Design the inner length of a drone's arm, which joins the body to a folding hinge; we need 6,000 a year for wet outdoor use. Measured from the aircraft's centre, the body offers a 34 mm round socket from 88 to 170 mm, with M4 screws from below at 103 and 127 mm and from above at 146 mm, and the hinge has a 34 mm socket from 266 to 320 mm with M3 screws from all four sides at 278 and 306 mm. A rotor lifts with up to 117 N at 702 mm, an 8 mm bundle of leads runs through the inside, and a compass mast and hose clips clamped on between the sockets must not turn.

The tube needs strength at the body wall, threads at both ends and an outside that clamps can't turn on. An extrusion in 6061-T6 gives all three in one profile.

Outside it is an octagon 35 mm across its flats, so a clamp with the same shape keeps its heading. Inside, the 31.4 mm bore has four lands, each 6 mm wide, lying behind the flats where the screws arrive. They leave 3.65 mm for the threads after turning; the plain wall would leave 1.25 mm.

Both ends are turned to 33.9 mm for the 34 mm sockets, with 0.5 mm lead-ins. The shoulders stop about 1 mm outside the body and 0.5 mm short of the hinge.

The weakest section is the turned one at the body wall: 117 N × 531 mm / 1,370 mm³ = 45 MPa, far below yield. The tube is 232 mm long, tapped in a jig and anodised against the wet.

The part in build123d (millimetres):

```python
"""Inner tube."""

import math
from build123d import *

BODY_QUARTER = [(170, 30), (134, 57), (111, 132.2), (59, 162.2)]
SOCKET_R = BODY_QUARTER[0][0]
TUBE_D, TUBE_CORNER, TUBE_FROM, TUBE_TO = 35, 4, 88, 320  # an octagon, measured across its flats
TUBE_BORE, LAND_R, LAND_HALF = 31.4, 13.3, 3  # four lands inside it carry the screws' threads
SPIGOT_D = 33.9
SPIGOT_LEAD = 0.5
TUBE_SCREWS, TUBE_SEAT = ((103, -1), (127, -1), (146, 1)), 21.3  # radius, and from above or below
FOLD_R = 328
ROOT_FROM = -62
ROOT_SCREWS = (-50, -22)
ADD = Mode.ADD
CUT = Mode.SUBTRACT
X, Y, Z = Vector(1, 0, 0), Vector(0, 1, 0), Vector(0, 0, 1)


def tan(angle):
    return math.tan(math.radians(angle))


def octagon(flats):
    return [polar(flats / 2 / polar(1, 22.5)[0], a + 22.5) for a in range(0, 360, 45)]


def across(x=0):
    """A plane square to X, drawn in y and z."""
    return Plane((x, 0, 0), Y, X)


def facing(origin, way):
    return Plane(origin, z_dir=way)


def outline(points, plane=Plane.XY, r=0):
    with BuildSketch(plane) as sketch:
        with BuildLine():
            Polyline(*points, close=True)
        make_face()
        if r:
            fillet(sketch.vertices(), r)
    return sketch.sketch


def turned(profile, *planes, mode=ADD):
    """Revolves a profile of (radius, height) about the normal of each plane."""
    with BuildPart() as one:
        revolve(outline(profile, Plane.XZ), Axis.Z)
    return add([plane * one.part.solid() for plane in planes or [Plane.XY]], mode=mode)


def peg(d, heights, *planes, draft=0, mode=ADD):
    """A round boss on each plane, one way or both."""
    steps = sorted((0, *heights)) if isinstance(heights, tuple) else sorted((0, heights))
    steps = steps if draft else [steps[0], steps[-1]]
    return turned([(0, steps[0]), *((d / 2 - abs(h) * tan(draft), h) for h in steps), (0, steps[-1])], *planes, mode=mode)


def hole(d, heights, *planes, draft=0):
    """A round hole from each plane; with draft it widens as it goes."""
    return peg(d, heights, *planes, draft=-draft, mode=CUT)


TUBE_SCREW_SEATS = [facing((r, 0, s * TUBE_SEAT), Z * s) for r, s in TUBE_SCREWS]
SPIGOTS = ((TUBE_FROM, SOCKET_R + 1), (TUBE_TO, FOLD_R + ROOT_FROM - 0.5))  # from each end of the tube to its shoulder
ROOT_SCREW_SEATS = [facing(X * x + way * TUBE_SEAT, way) for way in (Y, -Y, Z, -Z) for x in ROOT_SCREWS]


def tube_section():
    with BuildSketch() as hollow:
        Circle(TUBE_BORE / 2)
        with PolarLocations(LAND_R, 4):
            Rectangle(5, 2 * LAND_HALF, align=(Align.MIN, Align.CENTER), mode=CUT)
        fillet(hollow.vertices(), 0.6)
    with BuildSketch() as profile:
        add(outline(octagon(TUBE_D), r=TUBE_CORNER))
        add(hollow.sketch, mode=CUT)
    return profile.sketch


r = SPIGOT_D / 2
with BuildPart() as part:
    extrude(across(TUBE_FROM) * tube_section(), TUBE_TO - TUBE_FROM, dir=X)
    for tip, shoulder in SPIGOTS:
        lead = math.copysign(SPIGOT_LEAD, shoulder - tip)
        turned([(r - SPIGOT_LEAD, tip), (r, tip + lead), (r, shoulder), (TUBE_D, shoulder), (TUBE_D, tip)], across(), mode=CUT)
    hole(4, -10, *TUBE_SCREW_SEATS)
    hole(3, -10, *(facing(seat.origin + X * FOLD_R, seat.z_dir) for seat in ROOT_SCREW_SEATS))

result = part.part
```
